The front of a desktop robot's beam stands open, and a fixed strip must hide the rails and belt inside it while the moving carriage wraps right round the strip. Take x from the beam's middle, z from its underside, and depth forward from its rail face. Four standoffs with M3 threads end at depth 23.5 mm, at x = ±270 and z = 33 and 81. The carriage's opening runs from depth 22.5 to 29.5 mm and from z = 27 to 97, and must never touch the strip. End covers close the beam 550 mm apart and lie against its front at depth 26.5 mm. The strip bears only its own weight, indoors and in full view; 1,200 are needed a year.

The strip is long, straight and seen from the front, so I extrude it in 6063-T6, saw it to 549.4 mm and anodise it. The 0.6 mm that it lacks lets the end covers seat on the beam and not on the strip.

It is 3 mm thick, which brings its face from the standoffs to the beam's front. In the carriage's opening that leaves 1 mm behind it and 3 mm before it. It stands from z = 28 to 96, again 1 mm clear at each edge. That does not hide all of the lower rail, which spans z = 22 to 34: seen level from the front, its lowest 6 mm show in the slot under the strip. No strip cures this within the brief: one that reached down to z = 22 would run 5 mm into the carriage's lower arm, which ends at the opening's edge at z = 27. The need to hide the rails is therefore missed, and the lead engineer must choose before the dies are cut. Either the whole slot comes down 6 mm, which means the carriage's lower arm, the edge of its opening, the beam's sill and the strip's lower edge together, or the 6 mm of rail stay in view. The lower slot has its price: the 6 mm keyways of four block screws would then cut through the arm and leave 70 of its 94 mm of length. Four countersunk M3 screws leave nothing proud for the end covers to foul.

Sixteen fine grooves, 1.5 mm apart, run along the middle of the face and come free with the die.

The weak side is the free span of 540 mm. With E = 70 GPa and 68 x 3 mm of section it gives about 3 N/mm in the middle, so a push of 3 N closes the gap to the carriage. It is a cover, not a handhold.

The part in FreeCAD (millimetres):

```python
"""Band. x and z are the brief's; y runs backward, with the rail face at y = -18, so depth is -18 - y."""

import FreeCAD as App
import Part
from FreeCAD import Vector

WIDTH = 560
BACK = Vector(0, 1, 0)
CLEAR = {3: 3.4, 4: 4.5, 5: 5.5, 6: 6.6, 8: 9.0}


def countersunk_hole(mouth, along, d, depth, sink):
    """A cutter for a through hole of diameter d, with a 90 degree countersink of diameter sink at its mouth."""
    sink_depth = (sink - d) / 2
    cone = Part.makeCone(sink / 2, d / 2, sink_depth, mouth, along)
    drill = Part.makeCylinder(d / 2, depth - sink_depth, mouth + along * sink_depth, along)
    return cone.fuse(drill)


def pair(offset, middle=0):
    return [middle - offset, middle + offset]


def row(count, pitch, middle=0):
    return [middle + (k - (count - 1) / 2) * pitch for k in range(count)]


COLUMN_D = 92
END_COVER_T = 5
END_COVER_SKIN = 1.5
BEAM_L, BEAM_H = WIDTH - 2 * END_COVER_T, 114
BEAM_FRONT = -COLUMN_D / 2 + END_COVER_SKIN
BAND_Z = (28, 96)
BAND_T = 3
RIB_COUNT, RIB_PITCH = 16, 1.5
GROOVE = 0.55  # depth and half width of the grooves between the ribs
Y_AXIS_Z = BEAM_H / 2
BAND_SCREWS = (pair(270), pair(24, Y_AXIS_Z))
BAND_L = BEAM_L - 0.6


def band_section():
    """The grooved section, with sharp corners, at the band's left end."""
    back = BEAM_FRONT + BAND_T
    corners = [(BEAM_FRONT, BAND_Z[0]), (back, BAND_Z[0]), (back, BAND_Z[1]), (BEAM_FRONT, BAND_Z[1])]
    for z in reversed(row(RIB_COUNT, RIB_PITCH, sum(BAND_Z) / 2)):
        corners += [(BEAM_FRONT, z + GROOVE), (BEAM_FRONT + GROOVE, z), (BEAM_FRONT, z - GROOVE)]
    points = [Vector(-BAND_L / 2, y, z) for y, z in corners]
    return Part.Face(Part.makePolygon(points + points[:1]))


band = band_section().extrude(Vector(BAND_L, 0, 0))

# the four long outer edges
long_edges = [
    e for e in band.Edges
    if abs(e.Length - BAND_L) < 1e-4 and min(abs(e.CenterOfMass.z - z) for z in BAND_Z) < 1e-4
]
band = band.makeFillet(0.5, long_edges)

screws = [
    countersunk_hole(Vector(x, BEAM_FRONT, z), BACK, CLEAR[3], BAND_T, sink=6.8)
    for x in BAND_SCREWS[0]
    for z in BAND_SCREWS[1]
]
for screw in screws:
    band = band.cut(screw)

result = band
Part.show(result)
```
